A camera head tilts between the two arms of a yoke. Its motor sits inside the head with its shaft pointing outward, and this part holds that shaft still, so the head turns itself. Depths run inward from the arm's outer face.

- Arm: a 23.1 mm hole through an 8 mm wall, with three M3 threads on a 32 mm circle. A cover leaves 6.5 mm outside the face.
- Head: its side starts at 10 mm and holds a sealed 20 × 32 × 7 bearing, flush.
- Motor shaft: 8 mm with a flat 3 mm from its axis; its tip reaches out to 9 mm.
- It goes in last, from outside. The head is closed, so nothing can back up the bearing's inner ring.
- Torque 1.8 N m, both ways, without play.
- The head's inside must stay dry in spray.
- 120 a year.

With nothing behind the inner ring, a press fit would push its force through the balls. The journal is therefore turned to 19.97 mm and slides in. Retaining compound fills the 0.03 mm and seals the seat as well.

A 23 mm body fills the arm's hole, and its shoulder meets the inner ring at 10 mm. Outside, a flange of 42 mm takes the three screws. It is 3 mm thick, so flange and M3 heads together need 6 of the 6.5 mm under the cover.

The motor's shaft sits in a D-shaped hole, drilled to 6 mm first and then cut to shape, with about 0.05 mm of play that compound takes up. Shaft and hole overlap by 8 mm. If the flat alone took 1.8 N m, its edge would press with about 96 MPa, too much for comfort in soft aluminium but easy for stainless 303, which also resists the spray.

The model, in FreeCAD:

```python
"""Drive trunnion. z = 0 is the arm's outer face and z runs outward, so depths into the arm are negative.

BALL_HALF and TRUNNION_X are measured from the middle of the head.
"""

import math
import FreeCAD as App
import Part
from FreeCAD import Vector

CLEAR = {3: 3.4, 4: 4.5, 5: 5.5, 6: 6.6, 8: 9, 10: 11, 12: 13.5, 16: 18}  # ISO 273 medium; M16 has 0.5 more
LEAD_IN = 0.5


def polar(radius, angle, z=0):
    return Vector(radius * math.cos(math.radians(angle)), radius * math.sin(math.radians(angle)), z)


def ring_of(diameter, count):
    return [polar(diameter / 2, 360 * k / count) for k in range(count)]


STEPPER_SHAFT_D = 8
BALL_HALF = 73
TRUNNION_X = 83
TRUNNION_D = 23
TILT_BEARING, TRUNNION_HOLES = (20, 32, 7), ring_of(32, 3)  # 6804
TRUNNION_FIT = 0.03  # the trunnions slide into the bearings of the closed head, with room for retaining compound
TRUNNION_TIP, TRUNNION_FLANGE_T = BALL_HALF - TRUNNION_X - TILT_BEARING[2], 3


def outline(points):
    """A closed polygon."""
    return Part.Face(Part.makePolygon(points + points[:1]))


def half(*points):
    """Half the section of a round piece, from (diameter, z) points; a third number chamfers that corner."""
    spots, line = [Vector(p[0] / 2, 0, p[1]) for p in points], []
    for k, p in enumerate(points):
        beside = (spots[k - 1], spots[(k + 1) % len(spots)])
        line += [spots[k] + (q - spots[k]).normalize() * p[2] for q in beside] if len(p) > 2 else [spots[k]]
    return outline(line)


def trunnion_blank():
    journal, shoulder = TILT_BEARING[0] - TRUNNION_FIT, BALL_HALF - TRUNNION_X
    section = half(
        (0, TRUNNION_TIP),
        (journal, TRUNNION_TIP, LEAD_IN),
        (journal, shoulder),
        (TRUNNION_D, shoulder, LEAD_IN),
        (TRUNNION_D, 0),
        (42, 0),
        (42, TRUNNION_FLANGE_T, LEAD_IN),
        (0, TRUNNION_FLANGE_T),
    )
    return section.revolve(Vector(0, 0, 0), Vector(0, 0, 1), 360)


D_HOLE = [polar(STEPPER_SHAFT_D / 2 + 0.04, 41 + 278 * k / 24, -30) for k in range(25)]  # for an 8 mm shaft with a flat

trunnion = trunnion_blank()
for spot in TRUNNION_HOLES:
    trunnion = trunnion.cut(Part.makeCylinder(CLEAR[3] / 2, TRUNNION_FLANGE_T, spot))
trunnion = trunnion.cut(outline(D_HOLE).extrude(Vector(0, 0, 60)))

result = trunnion
Part.show(result)
```
